Each tail boom of a drone ends in a joint that is opened for transport: a thin aluminium spigot on the tail slides into the carbon boom. This part surrounds the boom and lets a cross bolt tighten the joint.

- Boom: 35 mm outside, 32 mm inside. Spigot: 31.9 mm outside, 0.8 mm wall.
- An M4 bolt passes through the middle of boom and spigot in 4.2 mm holes.
- There are two bolts per boom, 10 and 145 mm from the boom's end. The tail's housing starts at the boom's end.
- The bolt must not crush either tube.
- The tail pulls about 60 N along each boom at 6 g, and the engines shake it constantly.
- The part slides on over the end of the boom.
- 160 a year.

A bare bolt across two thin tubes would flatten them before it held anything. A ring spreads the bolt's pull round the boom.

I turn it from thick 6061-T6 tube, 45 mm outside and 14 mm wide. The 35.1 mm bore has a chamfer at one end, to start it over the boom. At 10 mm from the boom's end, this width leaves 3 mm to the tail's housing.

Two flats, 42 mm apart, are milled as seats for the bolt's head and nut, and a 4.2 mm hole joins them. A 3 mm slit cuts the ring on one side, at right angles to the bolt. As the bolt tightens, the slit closes and the ring draws the boom onto the spigot. That is meant to take up the 0.1 mm between the tubes; a shake test should prove it.

The model, in FreeCAD:

```python
"""Boom collar. It is slit, so the cross bolt, which lies along x, draws the boom shut on the spigot without crushing it."""

import FreeCAD as App
import Part
from FreeCAD import Vector

BOOM_D = 35
COLLAR_D = 45
COLLAR_W = 14
COLLAR_FLATS = 42
COLLAR_SLIT = 3


def turned(*profile):
    """A round piece from its half section (radius, z)."""
    points = [Vector(0, radius, z) for radius, z in profile]
    face = Part.Face(Part.makePolygon(points + points[:1]))
    return face.revolve(Vector(0, 0, 0), Vector(0, 0, 1), 360)


EASE = 0.5  # lead-in chamfers
COLLAR_HOLE = 4.2
COLLAR_BORE = BOOM_D + 0.1

r, inner, half = COLLAR_D / 2, COLLAR_BORE / 2, COLLAR_W / 2
collar = turned((inner, -half), (r - EASE, -half), (r, EASE - half), (r, half - EASE), (r - EASE, half), (inner + EASE, half), (inner, half - EASE))
collar = collar.common(Part.makeBox(COLLAR_FLATS, COLLAR_D + 2, COLLAR_W + 2, Vector(-COLLAR_FLATS / 2, -r - 1, -half - 1)))
collar = collar.cut(Part.makeCylinder(COLLAR_HOLE / 2, COLLAR_D, Vector(-r, 0, 0), Vector(1, 0, 0)))
collar = collar.cut(Part.makeBox(COLLAR_SLIT, COLLAR_D, COLLAR_W, Vector(-COLLAR_SLIT / 2, 0, -half)))

result = collar.removeSplitter()
Part.show(result)
```
